We need the rear cover of a 60 mm square servo motor. It protects the encoder to IP65 and carries the signal socket on its top side. Datum: its front face and the shaft axis, y up, z rearward.

It centres on a deck 52.0 across and 1 high, and closes on an O-ring lying between 53 and 55 across. On the deck stand three M3 cap-screw heads, which reach 25.75 from the axis and z 4. Four M3 x 25 pan-head screws, heads 5.6 across, enter threads 9.5 deep in the housing at (15.3, 26.7) and its quarter turns. Inside, a round board of 46.4 reaches z 11.2, and its wires z 18.6.

The socket's centre is at x -7.5, z 13. Its base is 20.4 across the motor by 16 along it, with a 9.76 pilot, a seal between 11 and 13 across, and M2 x 5 screws through a 2.2 floor at (x, z) = (-0.8, 18.1) and (-14.2, 7.9). It may stand up to 12 above the square. M5 heads must pass on the diagonals, 35 from the axis. Volume: 60,000 a year.

A closed shell with one side feature, at this volume, is a die casting in A380. The die opens along the shaft, so the socket's pad and window need a slide. The outside has 1° of draft and the room about 2°.

The front is faced for the O-ring and bored to 52.1 mm to centre on the deck. The bore is 4.5 mm deep, so that it also clears the screw heads on the deck, by 0.3 mm. The cover is 23 mm long with a 2.2 mm rear wall, so its floor at z 20.8 clears the wires by about 2 mm.

The pad stands 1.8 mm above the side and is milled flat for the seal. It also gives depth for the M2 threads: 3.6 mm in blind holes that end more than 2 mm short of the room, so no water passes. The window is cored, then opened to 10 mm.

Corner notches 6 mm deep sink the cover screws' heads, and leave 8 mm of each 25 mm screw in the housing. Between the flats the wall follows a 59.8 mm round, which keeps 5 mm clear round each bolt axis.

The part in build123d (millimetres):

```python
"""Encoder cover."""

import math
from build123d import *

COVER_AT = 97
LENGTH = 120
COVER_L = LENGTH - COVER_AT
SIDE, FLAT = 60, 38  # the square, and what the corner channels leave of each side
EDGE_R, CHANNEL_R = 1, 7.5  # edges and channels of the motor's plain outline; the cover has COVER_EDGE_R and the round below instead
BARREL_R, BARREL_BLEND = 29.9, 2  # the round that stands out in the channels
STOCK, LEAD = 0.4, 0.3  # machining stock on castings; lead-in chamfers
CORE_DRAFT = 3
COVER_XY = (15.3, 26.7)
CLEAR = {2: 2.4, 2.5: 2.9, 3: 3.4}  # clearance holes
PITCH = {2: 0.4, 2.5: 0.45, 3: 0.5}
DECK_D = 52
COVER_DRAFT, COVER_EDGE_R, COVER_END_R, NOTCH_L, NOTCH_R, SEAM = 1, 1.5, 0.8, 6, 3.5, 0.4
COVER_WALL, COVER_ROOM_R, COVER_SEAT_D, COVER_SEAT_L, WINDOW_D, PORT_THREAD_L = 2.2, 25.7, DECK_D + 0.1, 4.5, 10, 3.6
WINDOW_CORE_L = 5.5
PORT_X, PORT_AT, PAD_H = -7.5, 110, 1.8
BASE_SIZE = (20.4, 16)
BASE_R = 3
PORT_SCREW_XY = (-6.7, 5.1)
UP = (Align.CENTER, Align.CENTER, Align.MIN)
DOWN = (Align.CENTER, Align.CENTER, Align.MAX)


def pinwheel(x, y):
    return [(x, y), (-y, x), (-x, -y), (y, -x)]


def lean(height, degrees):
    """How far a drafted wall moves over its height."""
    return height * math.tan(math.radians(degrees))


def outline(points, plane=Plane.XY):
    """A face through corners (u, v), or (u, v, radius) where they are rounded."""
    with BuildSketch() as face:
        with BuildLine():
            Polyline([p[:2] for p in points], close=True)
        make_face()
        for u, v, radius in (p for p in points if len(p) == 3):
            fillet(face.vertices().sort_by_distance((u, v, 0))[0], radius)
    return plane * face.sketch


def section(points):
    """A half section through corners (r, z), to be revolved about z."""
    return outline(points, Plane.XZ)


def body_outline(z, barrel=False, edge_r=EDGE_R):
    """The square with its four channels, which let a key reach the mounting bolts."""
    with BuildSketch() as face:
        Rectangle(SIDE, FLAT)
        Rectangle(FLAT, SIDE)
        if barrel:
            Circle(BARREL_R)
        fillet([v for v in face.vertices() if math.hypot(v.X, v.Y) < SIDE / 2], BARREL_BLEND if barrel else CHANNEL_R)
        fillet([v for v in face.vertices() if max(abs(v.X), abs(v.Y)) > SIDE / 2 - 0.01], edge_r)
    return Plane.XY.offset(z) * face.sketch


def corner_pocket(x, y, radius, z):
    """Room for a screw's head at (x, y), open to the side and to the channel."""
    return outline([(x - radius, y - radius, radius), (SIDE, y - radius), (SIDE, SIDE), (x - radius, SIDE)], Plane.XY.offset(z))


def port_plane(height):
    """On the cover's top, under the middle of the encoder socket: x across the motor, y to the rear."""
    return Plane((PORT_X, SIDE / 2 + height, PORT_AT - COVER_AT), x_dir=(-1, 0, 0), z_dir=(0, 1, 0))


def both_ways(x, y):
    return [(x, y), (-x, -y)]


def encoder_cover_casting():
    floor = COVER_L - COVER_WALL
    with BuildPart() as casting:
        extrude(body_outline(-STOCK, barrel=True, edge_r=COVER_EDGE_R), amount=COVER_L + STOCK, taper=COVER_DRAFT)
        fillet(casting.faces().sort_by(Axis.Z)[-1].edges(), COVER_END_R)
        for turn in range(0, 360, 90):
            extrude(Rot(0, 0, turn) * corner_pocket(*COVER_XY, NOTCH_R - 0.1, COVER_L - NOTCH_L), amount=NOTCH_L, dir=(0, 0, 1), taper=-2, mode=Mode.SUBTRACT)
        with BuildSketch(port_plane(-1)):
            RectangleRounded(*BASE_SIZE, BASE_R)
        extrude(amount=1 + PAD_H + STOCK, taper=CORE_DRAFT + 1)
        with Locations(port_plane(PAD_H + STOCK)):  # the window is cored
            Cone(WINDOW_D / 2 - 0.9, WINDOW_D / 2 - 0.5, WINDOW_CORE_L, align=DOWN, mode=Mode.SUBTRACT)
        revolve(section([(0, -STOCK), (COVER_ROOM_R, -STOCK), (COVER_ROOM_R - lean(floor, 2.1), floor, 1), (0, floor)]), Axis.Z, mode=Mode.SUBTRACT)
    return casting.part


seat_r = COVER_SEAT_D / 2
with BuildPart() as cover:
    add(encoder_cover_casting())
    revolve(section([(0, -1), (SIDE, -1), (SIDE, 0), (seat_r + LEAD, 0), (seat_r, LEAD), (seat_r, COVER_SEAT_L), (seat_r - 1, COVER_SEAT_L + 1), (0, COVER_SEAT_L + 1)]), Axis.Z, mode=Mode.SUBTRACT)
    chamfer(cover.faces().sort_by(Axis.Z)[0].outer_wire().edges(), SEAM)
    with Locations(pinwheel(*COVER_XY)):
        Hole(CLEAR[3] / 2)
    with Locations(port_plane(PAD_H)):
        Box(*BASE_SIZE, 1, align=UP, mode=Mode.SUBTRACT)
        Cylinder(WINDOW_D / 2, 11, align=DOWN, mode=Mode.SUBTRACT)
        with Locations(both_ways(*PORT_SCREW_XY)):
            Cylinder(2 / 2, PORT_THREAD_L, align=DOWN, mode=Mode.SUBTRACT)
            Cylinder((2 - PITCH[2]) / 2, PORT_THREAD_L + 0.8, align=DOWN, mode=Mode.SUBTRACT)

result = cover.part
```
